A puck antenna, 46 mm across and weighing 18 g, has to stand on the curved back of a drone's fuselage, with its seat parallel to the fuselage's axis and 18 mm above the skin, and its 2.5 mm lead has to pass down inside, out of the weather. The support sits over a 15 mm hole in a 1.2 mm plastic skin that curves both along and across the pod, and it is fixed for good. It sees only wind at up to 100 km/h and handling knocks; 60 are needed a year.

The underside has to match a doubly curved skin, which would be slow to machine, so the mast is printed in PA12 powder. Its foot is cut to the skin's own shape with a 0.25 mm gap for epoxy.

A 14.7 mm spigot enters the 15 mm hole. It centres the mast and adds bond area inside the edge. Its lower edge is chamfered 0.5 mm to find the hole.

The foot is 28 mm across to spread sideways knocks over the thin skin. Above it the mast narrows to a 16 mm neck, which keeps its frontal area small, and then flares to a 30 mm seat for the puck. A 12 mm bore runs right through. It leaves 2 mm of wall at the neck and room for the lead with a small plug already on it.

The part in build123d (millimetres):

```python
"""Front mast. The origin is the middle of the seat, 74 ahead of the pod's middle and 100 over its axis; x points forward and z up."""

import functools
import math
from build123d import *

SOCKET = 0.3
POD_ROWS = (  # x, half width, depth under the seam, height over it, fullness
    (-400, 22, 22, 22, 2.0), (-300, 41, 43, 37, 2.1), (-200, 62, 67, 54, 2.3), (-100, 78, 79, 68, 2.5), (0, 85, 81, 78, 2.6),
    (100, 85, 76, 82, 2.6), (200, 79, 64, 76, 2.6), (300, 66, 52, 59, 2.6), (400, 42, 35, 36, 2.4))
SEAM_DRAFT = math.tan(math.radians(2))
MASTS = {"front": (74, 100), "rear": (-74, 92)}  # x, height of the seat
MAST_BORE, MAST_HOLE = 12, 15  # for the lead, and in the skin for the mast's spigot
COVER_GAP = 0.25
Z = Vector(0, 0, 1)
BASE = (Align.CENTER, Align.CENTER, Align.MIN)
CUT = Mode.SUBTRACT


def boss(start, along, d, length, mode=Mode.ADD):
    with Locations(Plane(start, z_dir=along)):
        Cylinder(d / 2, length, align=BASE, mode=mode)


def bore(start, along, d, depth):
    boss(start, along, d, depth, CUT)


def curve(points, tangents=None):
    return Edge.make_spline(points, tangents, parameters=list(range(len(points))), scale=False)


def closed(first, second):
    """Two curves that run the same way, joined at both ends."""
    ends = [Edge.make_line(first @ t, second @ t) for t in (0, 1) if (first @ t - second @ t).length > 1e-6]
    return Wire([first, *ends, second])


def arch(rows, k, side, inset=0.0):
    """Row k's upper or lower half, from left to right, inset square to the surface."""
    def spot(row, t):
        x, half, below, above, n = row
        r = (abs(math.cos(t)) ** n + abs(math.sin(t)) ** n) ** (-1 / n)
        z = (above if side > 0 else -below) * r * math.sin(t)
        return Vector(x, (half - SEAM_DRAFT * abs(z)) * r * math.cos(t), z)

    points = []
    for t in (math.pi * i / 12 for i in range(13)):
        along = (spot(rows[k], t + 1e-3) - spot(rows[k], t - 1e-3)).normalized()
        out = Vector(0, along.Z, -along.Y) * side
        run = spot(rows[min(k + 1, len(rows) - 1)], t) - spot(rows[max(k - 1, 0)], t)
        points.append(spot(rows[k], t) - out * inset * math.hypot(1, run.dot(out) / run.X))
    rise = points[6].Z * math.pi / 12
    return curve(points, [Vector(0, -SEAM_DRAFT * abs(rise), way * rise) for way in (1, -1)])


@functools.cache
def hull(rows, inset=0.0):
    return Solid.make_loft([closed(arch(rows, k, 1, inset), arch(rows, k, -1, inset)) for k in range(len(rows))])


name = "front"

x, seat = MASTS[name]
with BuildPart() as mast:
    with BuildSketch(Plane.XZ):
        Polygon((0, -27), (14, -27), (14, -15), (8, -9), (8, -5), (15, -2), (15, 0), (0, 0), align=None)
    revolve(axis=Axis.Z)
    add(hull(POD_ROWS, -COVER_GAP).moved(Pos(-x, 0, -seat)), mode=CUT)
    boss((0, 0, -27), Z, MAST_HOLE - SOCKET, 12)
    chamfer(mast.edges().group_by(Axis.Z)[0], 0.5)
    bore((0, 0, 0), -Z, MAST_BORE, 27)

result = mast.part
```
